We need 3,000 shafts a year for the slow stage of a greased gearbox, turning at about 5 rpm with 0.82 N m. Along the shaft from the box's middle, bushes of 8 mm bore have their inner ends at ±57 and outer ends at ±66; a worm wheel of 10 mm bore covers -29 to -8 with a 3 mm cross hole at -13, and a sliding gear, bored 10 with a 3 mm keyway, covers 18 to 37 in mesh and moves 11.9 further out to disengage. Both gears are already inside the one-piece box when the shaft enters endways, through a 14 mm hole on the sliding gear's side.

The shaft has to pass through both gears, so nothing on it may stand above 10 mm except the key. It is bright C45 bar, centreless ground to 9.96 mm, which also gives the sliding gear a smooth track.

Turned grooves at -8 and 16.8 take clips once the shaft is in. They stop the worm wheel at its pin hole and the sliding gear at its meshed position. At the 8 mm groove floor, 0.82 N m gives 8 MPa in torsion.

The keyway runs from 19.5 to 51.5, so its key drives the gear over the whole stroke. A 3 mm key in it reaches a radius of 6.2 mm, so it still passes the 14 mm hole.

The ends are turned to 7.95 mm for the bushes, with shoulders at ±56.9 that leave 0.1 mm of float at each side.

The part in OpenSCAD (millimetres):

```openscad
// Cross shaft.

$fn = 96;

PLAY = 0.05;  // running fits, off the shaft
END_PLAY = 0.2;
CLUTCH_GEAR_WIDTH = 10;
WORM_SHAFT_X = -24;
SHAFT_D = 10;
JOURNAL_D = 8;
HUB_END = 16;
HUB_PIN = 11;
CASE_FACE = 64;
BUSH_L = 7;
SHAFT_CLIP_GROOVE = 8;
SHAFT_CLIP_THICKNESS = 1;
FEATHER_W = 3;
FEATHER_L = 32;
FEATHER_X = 35.5;
FEATHER_SUNK = 1.8;
CLUTCH_X = 30;
CLUTCH_SWING = 15;
CRANK_R = 23;
CRANK_PIN_D = 6;
CLUTCH_THROW = 2 * CRANK_R * sin(CLUTCH_SWING);
SHIFT_FLANGE_T = 3;
SHIFT_HUB = CRANK_PIN_D + END_PLAY + SHIFT_FLANGE_T;
GEAR_X = CLUTCH_X - CLUTCH_THROW / 2 + (CRANK_PIN_D + END_PLAY + CLUTCH_GEAR_WIDTH) / 2;
SHAFT_CLIP_X = [
    WORM_SHAFT_X + HUB_END,
    GEAR_X - CLUTCH_GEAR_WIDTH / 2 - SHIFT_HUB - END_PLAY / 2 - SHAFT_CLIP_THICKNESS
];
PIN_D = 3;

// A square groove in a profile that rises along z.
function groove(rim, floor, z0, z1) = [[rim, z0], [floor, z0], [floor, z1], [rim, z1]];

function clip_groove(rim, z) =
    groove(rim, SHAFT_CLIP_GROOVE / 2, z, z + SHAFT_CLIP_THICKNESS + PLAY);

module cross_pin(z, d, pin = PIN_D) {
    translate([0, d / 2, z])
        rotate([90, 0, 0])
            cylinder(d = pin, h = d);
}

module cross_shaft_profile(body = SHAFT_D - 0.04) {
    r = body / 2;
    journal = (JOURNAL_D - PLAY) / 2;
    shoulder = CASE_FACE - BUSH_L - END_PLAY / 2;
    end = CASE_FACE + 1;
    tip = [
        [r, shoulder - 0.3],
        [r - 0.3, shoulder],
        [journal, shoulder],
        [journal, end - 0.5],
        [journal - 0.5, end],
        [0, end]
    ];
    polygon(concat(
        [for (i = [len(tip) - 1 : -1 : 0]) [tip[i][0], -tip[i][1]]],
        [for (z = SHAFT_CLIP_X) for (corner = clip_groove(r, z)) corner],
        tip
    ));
}

module feather_slot() {
    translate([SHAFT_D / 2 - FEATHER_SUNK, 0, FEATHER_X])
        rotate([0, 90, 0])
            linear_extrude(height = 3)
                hull()
                    for (side = [-1, 1])
                        translate([side * (FEATHER_L - FEATHER_W) / 2, 0])
                            circle(d = FEATHER_W);
}

difference() {
    rotate_extrude() cross_shaft_profile();
    feather_slot();
    cross_pin(WORM_SHAFT_X + HUB_PIN, SHAFT_D);
}
```
